We need a carrier for the magnet pack of a switchable chuck. It holds, side by side in x, five steel bars 12.7 wide, six magnets 6.35 wide between them and a 4.76 end bar at each end. All are 111.1 long in y and set in epoxy. The bars are 28.3 high and 19.35 apart; the magnets are 25.4 high. Flux must not short through the carrier.

It slides 9.7 mm in x in a greased cavity 124 long in y and 125.5 wide, with 5.5 mm corners, between plates 32.3 apart. The bars' tops rub on the upper plate.

A bronze block, 15 x 15 x 6 with 3 mm corners, drives it at the rear with up to 1.2 kN. Switched on, the block's centre is 41.7 right of the pack's middle and 16.15 above the lower plate. Its back stands 0.15 in front of the cavity's rear wall. It dips up to 5.25 during the stroke, and in the on position it must be stopped from rising. The carrier is lowered over it. 200 a year.

The carrier must be non-magnetic and slide, so it is 6061-T6, milled from plate and hard-anodised.

It is a trough open at both ends, which the end bars close. That keeps its length to 112.9 mm. Six ribs, 6.5 wide and 2 high, stand on the floor at 19.35 pitch. They space the bars and lift the magnets, whose tops end 0.9 mm below the bars'. The walls stop 0.3 mm below the upper plate, so only the bars rub.

The trough is offset forwards. That makes the rear wall 8.4 mm thick, enough for a way 6.3 deep, against 3.4 at the front. The way is 15.1 wide and open below, so the box drops over the block. Its closed top is the on stop. Its corners are 2.7 mm in radius, so the block's 3 mm corners don't bind. The box is 123.7 long in y, 0.15 clear at each end.

The part in CadQuery (millimetres):

```python
"""Magnet box."""

import cadquery as cq

INCH = 25.4
HOUSING_H = 32.3
CAVITY_W = 124
STRIP_T, STRIPES = 3.2, 39
BRAZE = 0.025  # copper foil between the strips of the upper plate; six strips make one pitch of the bars
STRIPE = STRIP_T + BRAZE
ZONE_LEFT = -64
ZONE_RIGHT = ZONE_LEFT + STRIPES * STRIPE
POLE_PITCH = 6 * STRIPE
STROKE = POLE_PITCH / 2
PACK_X, TROUGH_Y, ROWS = (ZONE_LEFT + ZONE_RIGHT) / 2 + STROKE, -2.5, 6
MAGNET_T = INCH / 4
PACK_L = 4.375 * INCH
BAR_T, END_BAR_T, BAR_H, EPOXY = INCH / 2, 3 / 16 * INCH, 28.3, 0.15
END_BAR_X = ((ROWS - 1) * POLE_PITCH + MAGNET_T + END_BAR_T) / 2 + EPOXY
GREASE, BOX_Z, BOX_PLAY, BOX_R = 0.03, 0.25, 0.15, 6
BAR_Z = HOUSING_H - GREASE - BAR_H
BOX_TOP = HOUSING_H - 0.3  # only the bars rub on the top plate
BOX_L, BOX_W, TROUGH_W = 2 * END_BAR_X + END_BAR_T, CAVITY_W - 2 * BOX_PLAY, PACK_L + 0.7
RIB_W, RIB_L, RIB_H = POLE_PITCH - BAR_T - EPOXY, TROUGH_W - 20, 2
DRIVE_X, DRIVE_Z, THROW = 45, HOUSING_H / 2, 5.25
BLOCK_W = 15
BLOCK_T = 6
GUIDE_X, GUIDE_W, GUIDE_DEPTH, GUIDE_R = DRIVE_X + THROW - PACK_X, BLOCK_W + 0.1, BLOCK_T + 0.3, 2.7

# the slide block's way in the box's rear wall: open below, and its top is the on stop
guide = (
    cq.Workplane("XZ", origin=(GUIDE_X, BOX_W / 2, 0))
    .center(0, DRIVE_Z / 2)
    .rect(GUIDE_W, DRIVE_Z + BLOCK_W)
    .extrude(GUIDE_DEPTH)
    .edges("|Y")
    .fillet(GUIDE_R)
)

trough_floor = cq.Workplane("XY", origin=(0, TROUGH_Y, BAR_Z))
trough = trough_floor.rect(BOX_L, TROUGH_W).extrude(BAR_H)
ribs = trough_floor.rarray(POLE_PITCH, 1, ROWS, 1).rect(RIB_W, RIB_L).extrude(RIB_H)

box = (
    cq.Workplane("XY", origin=(0, 0, BOX_Z))
    .rect(BOX_L, BOX_W)
    .extrude(BOX_TOP - BOX_Z)
    .edges("|Z")
    .fillet(BOX_R)
    .cut(trough)
    .union(ribs)
    .cut(guide)
)

result = box
```
